Two 6.4 kg batteries stand side by side on a steel tray in a serving robot, and this part must keep them down, even if the robot falls over. From the centre of the tray's floor, the pair reaches 77 mm to front and rear and 167 mm up; a 10 mm foam pad on top is to be squeezed by 3 mm, and this part's metal may not touch the cases. The tray's upturned edges, 22 mm high, let the cases slide by 3 mm at most each way; in front and behind they leave the middle 124 mm free for this part. Two M5 studs stand 15 mm proud on the centre line, 96 mm in front and behind, and a deck lies 197 mm up. The rear side also carries a fuse holder and a plug socket on M3 screws at heights of 80.5, 99.5 and 140 mm, which reach 2.8 mm past their backs. The poles stand 72 mm to either side. 300 a year are needed, for a dry indoor space.

A fall can put the weight of both batteries, 125 N before any shock, on the top span. I bend a flat steel bar, 30 x 3 mm, into a hat shape with four bends and zinc plate it. Over the 162 mm span the stress is 125 x 162 / 8 / 45 = 56 MPa.

The legs stand 81 mm from the middle, 4 mm clear of the cases, and still 1 mm clear when these have slid against the tray's edge. But that edge holds only their feet. In a fall to front or rear their weight acts 83 mm up and tips them over the 22 mm edge with 125 x 61 = 7,600 N mm, which soft foam can't be trusted to hold, and a lean of 1 mm in the upper 145 mm brings them against bare steel. So the strap as drawn misses the need to keep its metal off the cases. A strip of solid rubber, 30 x 20 x 3 mm, must be glued inside each leg, 145 to 165 mm up, above the screws; it leaves 1 mm of play for fitting. The top's underside is 174 mm up, so the 10 mm foam ends at 7 mm. Each foot runs out 20 mm and has a 5.5 mm hole for its stud. The three M3 holes go through the rear leg only. Its 3 mm thickness just hides the screws' 2.8 mm, so no tip can reach a battery. At 30 mm wide the strap stays well away from the poles.

The model, in build123d:

```python
"""Battery strap."""

import math
from build123d import *

BATTERY = (181, 77, 167)
BATTERY_GAP = 4
STRAP_T = 3
STRAP_W = 30
STRAP_FOOT = 20
FOAM_T = 10
STRAP_HALF = BATTERY[1] + BATTERY_GAP
STRAP_STUD_Y = STRAP_HALF + STRAP_T + 12
STRAP_H = BATTERY[2] + FOAM_T * 0.7
STRAP_HOLE = 5.5
FUSE_Z = 140
PACK_SOCKET_Z = 90
PACK_SOCKET_PITCH = 19


def bent(points, t):
    """The section of sheet t thick along a centre line with square corners, bent to an inside radius of t."""
    points = [Vector(*p) for p in points]
    ways = [(b - a).normalized() for a, b in zip(points, points[1:])]
    lefts = [Vector(-w.Y, w.X) * t / 2 for w in ways]
    shifts = [lefts[0], *(a + b for a, b in zip(lefts, lefts[1:])), lefts[-1]]
    with BuildSketch() as section:
        with BuildLine():
            Polyline(*(p - s for p, s in zip(points, shifts)), *(p + s for p, s in zip(points[::-1], shifts[::-1])), close=True)
        make_face()
        for p, s, a, b in zip(points[1:], shifts[1:], ways, ways[1:]):
            inward = s * math.copysign(1, a.cross(b).Z)
            fillet(section.vertices().sort_by_distance(p - inward)[0], 2 * t)
            fillet(section.vertices().sort_by_distance(p + inward)[0], t)
    return section.sketch


HOLDER_SCREW_ZS = (FUSE_Z, PACK_SOCKET_Z + PACK_SOCKET_PITCH / 2, PACK_SOCKET_Z - PACK_SOCKET_PITCH / 2)

t, y = STRAP_T, STRAP_HALF + STRAP_T / 2
half = [(y + t / 2 + STRAP_FOOT, t / 2), (y, t / 2), (y, STRAP_H + t / 2)]
with BuildPart() as part:
    with BuildSketch(Plane.YZ):
        add(bent(half + [(-y, z) for y, z in half[::-1]], t))
    extrude(amount=STRAP_W / 2, both=True)
    with Locations((0, STRAP_STUD_Y), (0, -STRAP_STUD_Y)):
        Cylinder(STRAP_HOLE / 2, 10, mode=Mode.SUBTRACT)
    with Locations(*(Plane((0, y, z), z_dir=(0, 1, 0)) for z in HOLDER_SCREW_ZS)):
        Cylinder(1.5, 10, mode=Mode.SUBTRACT)

result = part.part
```
